Design the door over a machine's electrical bay. y runs rearward from the machine's front, z up from the floor, depth inward from the cover face.

- Opening, an L: y 120 to 1065 for z 783 to 1950, and y 120 to 621 down to z 20. The frame lies 20 deep.
- Five hinge leaves bear at y 1058. Each has two M4 threads, 10 deep; the lowest pair is at z 852 and 876, the others follow every 264.
- A 40 N magnet, its face 1.5 deep, holds the door itself at y 300, z 785.
- Handle: M4 threads at y 217, z 1063 and 1215.
- Stop button: 22 mm neck at y 954, z 1145.
- Switch plate: needs 196 x 110 clear round y 310, z 536; M3 screws at 204 x 134.
- Rating plate: y 310, z 317; M3 at 146 x 128.
- Stiffening channels, M4: y 165 at z 752 and 1805; y 587 at z 752 and 1916.
- Earth wire from the bay: M6 weld stud on the inside at y 960, z 1060.

Indoors, opened by hand. 12 a year.

The magnet grips the door itself, so the sheet must be ferromagnetic. I take 1.5 mm DC01, laser-cut, folded and powder coated, which needs no tooling at 12 a year.

The outline stays 3 mm off the opening at the front and beside the lower leg, and 5 mm above the step. Its hinge edge lies at y 1058, against the leaves.

All edges fold back 16 mm, which stiffens them and stays 4 mm clear of the frame. The inside bend radius is 3 mm. At the inner corner of the L the two folds stop 20 mm short, so that they do not run into each other.

The hinge fold has ten 4.5 mm holes, 10 mm behind the face, so the hinge screws are hidden when the door is shut. Handle and channels get 4.5 mm holes as well, and the stop button a 22.3 mm hole. The two plates screw into M3 threads in the sheet, so nobody needs to hold nuts behind it.

Coated hinge joints are no sure earth, so the door needs its own wire. The M6 stud for it is welded on before coating and masked; the model shows the sheet without it.

The sheet weighs about 18 kg, shared by five hinges.

The model, in build123d:

```python
"""Side door. The origin is the middle of the outline on the outer face, at y 590.5, z 985 in the machine; here x runs rearward, y up and z outward."""

from collections import namedtuple
from functools import cache
from build123d import *

WIDTH, DEPTH, HEIGHT = 1180, 2665, 1950
HALF = WIDTH / 2
SKIRT_Z = 20  # lower edge of the covers
SHEET, FOLD, SEAM = 1.5, 20, 1  # thickness of the sheet, depth of the frame behind the cover face, half the gap between two covers
CLEAR = {3: 3.4, 4: 4.5, 5: 5.5, 6: 6.6, 8: 9, 10: 11}  # clearance holes by thread
MIDDLE = ((0, 0),)
UP = (0, 0, 1)
RIGHTWARD = (1, 0, 0)
REARWARD = (0, 1, 0)
WAYS = {"X": RIGHTWARD, "Y": REARWARD, "Z": UP}


def across(axis, level):
    return {"X": Plane.YZ.offset(level), "Y": Plane.XZ.offset(-level), "Z": Plane.XY.offset(level)}[axis]


def corners(w, h, u=0, v=0):
    return [(u + i * w / 2, v + j * h / 2) for j in (-1, 1) for i in (-1, 1)]


def spread(pattern, centres):
    return [(u + du, v + dv) for u, v in centres for du, dv in pattern]


def slab(w, h, a, b, at=MIDDLE, axis="Z", r=0, mode=Mode.ADD):
    with BuildSketch(across(axis, a)) as outline:
        with Locations(*at):
            RectangleRounded(w, h, r) if r else Rectangle(w, h)
    extrude(outline.sketch, b - a, dir=WAYS[axis], mode=mode)


def pocket(w, h, a, b, at=MIDDLE, axis="Z", r=0):
    slab(w, h, a, b, at, axis, r, Mode.SUBTRACT)


def disc(d, a, b, at=MIDDLE, axis="Z", inner=0, mode=Mode.ADD):
    with BuildSketch(across(axis, a)) as outline:
        with Locations(*at):
            Circle(d / 2)
            if inner:
                Circle(inner / 2, mode=Mode.SUBTRACT)
    extrude(outline.sketch, b - a, dir=WAYS[axis], mode=mode)


def bore(d, a, b, at=MIDDLE, axis="Z", inner=0):
    disc(d, a, b, at, axis, inner, Mode.SUBTRACT)


def prism(points, a, b, axis="Z", r=0, mode=Mode.ADD):
    with BuildSketch(across(axis, a)) as outline:
        Polygon(*points, align=None)
        if r:
            fillet(outline.vertices(), r)
    extrude(outline.sketch, b - a, dir=WAYS[axis], mode=mode)


def fold(start, end, depth, t, r=None):
    """Folds an edge of a sheet that lies under z = 0 down to -depth, at an inside radius of r or t. The sheet lies left of start to end."""
    along, outer = Vector(*end) - Vector(*start), (r or t) + t
    with BuildSketch(Plane((*start, 0), x_dir=along.cross(Vector(UP)), z_dir=-along)) as section:
        with Locations((0, -outer)):
            Circle(outer)
            Circle(outer - t, mode=Mode.SUBTRACT)
            Rectangle(outer, outer, align=Align.MIN, mode=Mode.INTERSECT)
        with Locations((outer - t, -depth)):
            Rectangle(t, depth - outer, align=Align.MIN)
    extrude(section.sketch, along.length, dir=along.normalized())


RIGHT = Plane.YZ.offset(HALF).location
TUBE = 50
POST_Y, STUB_Y = (FOLD + TUBE / 2, 1065, 1910, DEPTH - FOLD - TUBE / 2), (620, 1475)
WAIST_Z = 785
SIDE_HINGE_Z, SIDE_HINGE_HOLES = [840 + 264 * k for k in range(5)], (12, 36)
LONG_BEND_R = 3  # inside the folds of sheets that are as tall as the machine
Cover = namedtuple("Cover", "wall u0 u1 v0 v1 screws pulls openings", defaults=((), (), ()))
TRIM_Y = 120
HINGE_GAP = 7


def within(c, points):
    """Places on the wall, seen from the middle of a cover or panel."""
    return spread(points, [(-(c.u0 + c.u1) / 2, -(c.v0 + c.v1) / 2)])


def handle_feet(centres, u=0, v=0):
    return [(u, v - centres / 2), (u, v + centres / 2)]


SIDE_DOOR = Cover(RIGHT, TRIM_Y + 3 * SEAM, POST_Y[1] - HINGE_GAP, SKIRT_Z, HEIGHT)
SIDE_DOOR_STEP = (STUB_Y[0] - 2 * SEAM, WAIST_Z + 3 * SEAM)
SIDE_HANDLE, SIDE_HANDLE_AT = (152, 12, 42), (217, 1139)
SIDE_STOP_AT, STOP_HOLE = (954, 1145), 22.3
SWITCH_PLATE_AT, SWITCH_PLATE_HOLES = (310, 536), corners(204, 134)
RATING_PLATE_AT, RATING_PLATE_HOLES = (310, 317), corners(146, 128)
RIB_Y, RIB_Z = (165, 587), (752, 1805, 1916)
RIB_SCREWS = [(RIB_Y[0], RIB_Z[0]), (RIB_Y[0], RIB_Z[1]), (RIB_Y[1], RIB_Z[0]), (RIB_Y[1], RIB_Z[2])]
HINGE_FOLD = 16
HINGE_SCREW_IN = 10


@cache
def make_side_door():
    c, bend = SIDE_DOOR, LONG_BEND_R + SHEET
    u0, u1, u2, v0, v1, v2 = c.u0 + bend, SIDE_DOOR_STEP[0] - bend, c.u1 - bend, c.v0 + bend, SIDE_DOOR_STEP[1] + bend, c.v1 - bend
    with BuildPart() as door:
        prism(within(c, [(u0, v0), (u1, v0), (u1, v1), (u2, v1), (u2, v2), (u0, v2)]), -SHEET, 0)
        for edge in [(u0, v0), (u1, v0)], [(u1, v0), (u1, v1 - FOLD)], [(u1 + FOLD, v1), (u2 - FOLD, v1)], [(u2, v2), (u0, v2)], [(u0, v2), (u0, v0)]:
            fold(*within(c, edge), HINGE_FOLD, SHEET, LONG_BEND_R)
        fold(*within(c, [(u2, v1), (u2, v2)]), HINGE_FOLD, SHEET, LONG_BEND_R)
        hinge_screws = within(c, [(c.u1, z + d) for z in SIDE_HINGE_Z for d in SIDE_HINGE_HOLES])
        bore(CLEAR[4], hinge_screws[0][0] - bend, hinge_screws[0][0], [(v, -HINGE_SCREW_IN) for u, v in hinge_screws], "X")
        bore(CLEAR[4], -SHEET, 0, within(c, handle_feet(SIDE_HANDLE[0], *SIDE_HANDLE_AT) + RIB_SCREWS))
        bore(STOP_HOLE, -SHEET, 0, within(c, [SIDE_STOP_AT]))
        pocket(196, 110, -SHEET, 0, within(c, [SWITCH_PLATE_AT]), r=3)
        bore(3, -SHEET, 0, within(c, spread(SWITCH_PLATE_HOLES, [SWITCH_PLATE_AT]) + spread(RATING_PLATE_HOLES, [RATING_PLATE_AT])))
    return door.part


result = make_side_door()
```
